A servo motor's rotor core is a stack 36 mm long that carries ten magnets and closes their flux. This is one sheet of it. The stack is pressed on a knurled shaft seat of 16.06 mm. Each magnet has a flat foot 8.4 mm wide, 14.2 mm from the axis, with upright sides for the first 2.4 mm, and needs to be kept from sliding sideways while it is bonded and under 4.46 N m of peak torque. The magnets give about 1 T. Nothing may reach beyond 17.2 mm radius. The rotor turns at up to 6,000 rpm near 110 °C. With 72 sheets in a motor, 7.2 million are needed a year.

Seven million a year means a press tool and one simple outline. The sheet is 0.5 mm M400-50A with bonding varnish, pierced and then blanked, so 72 of them make the 36 mm stack without rivets.

Ten flats lie 14.2 mm from the axis. Each is 8.5 mm wide, 0.05 mm clear on both sides of a magnet. Between them stand short ribs that end at 15.4 mm radius. They are 0.7 mm wide at the root, more than the sheet's thickness, so they punch cleanly; and being low, they locate the magnet's upright sides without bridging much flux.

The 16 mm bore gives the knurled seat 0.06 mm of interference. From bore to flat there is 6.2 mm of steel. Half a magnet's flux is 4.2 mm × 1 T, so the yoke carries about 0.7 T between two magnets. The five 2.5 mm holes at 11.1 mm radius lie behind the middle of every second magnet, where the flux parts to both sides; even if all of that half passed beside them, it would make 1.1 T, well short of saturation.

The part in OpenSCAD (millimetres):

```openscad
// Rotor lamination.

$fn = 96;

poles = 10;
sheet = 0.5;
core_seat_d = 16;
rotor_flats = 28.4;
rotor_rib_d = 30.8;
stack_holes = [11.1, 2.5, 5];  // radius of the ring, hole diameter, count
magnet_w = 8.4;

module polar(r, n) {
    for (i = [0 : n - 1])
        rotate(i * 360 / n) translate([r, 0]) children();
}

linear_extrude(sheet)
    difference() {
        circle(d = rotor_rib_d);
        polar(rotor_flats / 2, poles)  // a flat for each magnet, between ribs
            translate([0, -(magnet_w + 0.1) / 2]) square([3, magnet_w + 0.1]);
        circle(d = core_seat_d);
        polar(stack_holes[0], stack_holes[2])
            circle(d = stack_holes[1]);
    }
```
